- Supports the belt of a sloping apple conveyor between its two rollers.
- Datum: the head roller's axis; distances run down the slope from it.
- Rollers: 60 mm in diameter, with axes 2090 mm apart. The lower one moves 22 mm each way to tension the belt.
- Belt: 98 mm wide, 0.32 kg per metre. It runs over the bed and returns beneath it; the rollers hold its two runs 60 mm apart.
- Side plates: inner faces 110 mm apart, which the bed has to keep.
- M8 bolts cross the whole conveyor at 500, 950, 1500 and 2015 mm. The first three lie 4 mm above the plane of the rollers' axes, the last one 12 mm above it.
- Load: 20 apples, 4 kg in all, or 500 N from someone leaning anywhere on it.
- Juice, leaves, dew. Three needed a year.

Belt support and spacer for the side plates can be one piece: a rectangular tube, 110 mm wide and 50 mm high, with 2 mm walls, in 6061-T6. Its width sets the plates' distance. It needs only sawing and drilling.

Centred 4 mm above the rollers' plane, its top lies 1 mm under the straight line between the rollers' tops. The belt rests on it even when empty: to sag less than 1 mm over 2090 mm, it would need a tension of over 1500 N, far more than so soft a belt is given. The returning run has 9 mm of room below.

The tube is 1980 mm long and starts 55 mm from each roller's axis. When the lower roller is moved fully in, 55 − 30 − 22 = 3 mm remain.

The worst place is the upper end, 445 mm past the nearest bolt. A person leaning there gives 500 × 445 / 11 440 mm³ = 19 MPa in the tube as a beam. The top wall itself bends more, across the 106 mm between the side walls: 500 N from a hand 80 mm square, carried by a strip just as wide, gives 8250 N mm / 53 mm³ = 155 MPa. 6061-T6 yields at 240 MPa, so the thin wall holds. The bolts are what could crush it. Each hole is therefore 9 mm in one wall and 14.2 mm in the other, for a sleeve that takes the clamping force.

CAD program (FreeCAD, mm):

```python
"""Conveyor bed.

x runs up the slope from the head roller's axis, so the bed lies at negative x; z runs along the rollers.
y = 0 is the tube's middle, 4 mm above the plane of the rollers' axes.
"""

import FreeCAD as App
import Part
from FreeCAD import Vector

CLEAR = {2: 2.4, 3: 3.4, 4: 4.5, 5: 5.5, 6: 6.6, 8: 9, 10: 11, 12: 13.5, 14: 15, 16: 16.5}
CRUSH_SLEEVE = (14, 2.5)
SLEEVE_PLAY = 0.2
TROUGH = 110
BED_H = 50
BED_WALL = 2
BED_N = 4
BED_GAP = 55
CONVEYOR_L = 2090
JACK_AT = (75, 12)
CONVEYOR_BOLTS = [(JACK_AT[0] - CONVEYOR_L, JACK_AT[1]), *[(s, BED_N) for s in (-1500, -950, -500)]]  # from the head roller


def discs(z, diameter, depth, points):
    return [Part.makeCylinder(diameter / 2, depth, Vector(x, y, z)) for x, y in points]


def box_tube(x, w, h, wall, length):
    outer = Part.makeBox(length, w, h, Vector(x, -w / 2, -h / 2))
    inner = Part.makeBox(length, w - 2 * wall, h - 2 * wall, Vector(x, wall - w / 2, wall - h / 2))
    return outer.cut(inner)


def shifted(points, dx=0, dy=0):
    return [(x + dx, y + dy) for x, y in points]


def sleeved_holes(shape, z, across, wall, points):
    """For M8 bolts across a tube: a sleeve passes the wall at z, and clamps the far one."""
    shape = shape.cut(discs(z, CLEAR[8], across, points))
    return shape.cut(discs(z, CRUSH_SLEEVE[0] + SLEEVE_PLAY, wall, points))


length = CONVEYOR_L
bolts = shifted(CONVEYOR_BOLTS, 0, -BED_N)

part = box_tube(BED_GAP - length, BED_H, TROUGH, BED_WALL, length - 2 * BED_GAP)
part = sleeved_holes(part, -TROUGH / 2, TROUGH, BED_WALL, bolts)

result = part.removeSplitter()
Part.show(result)
```
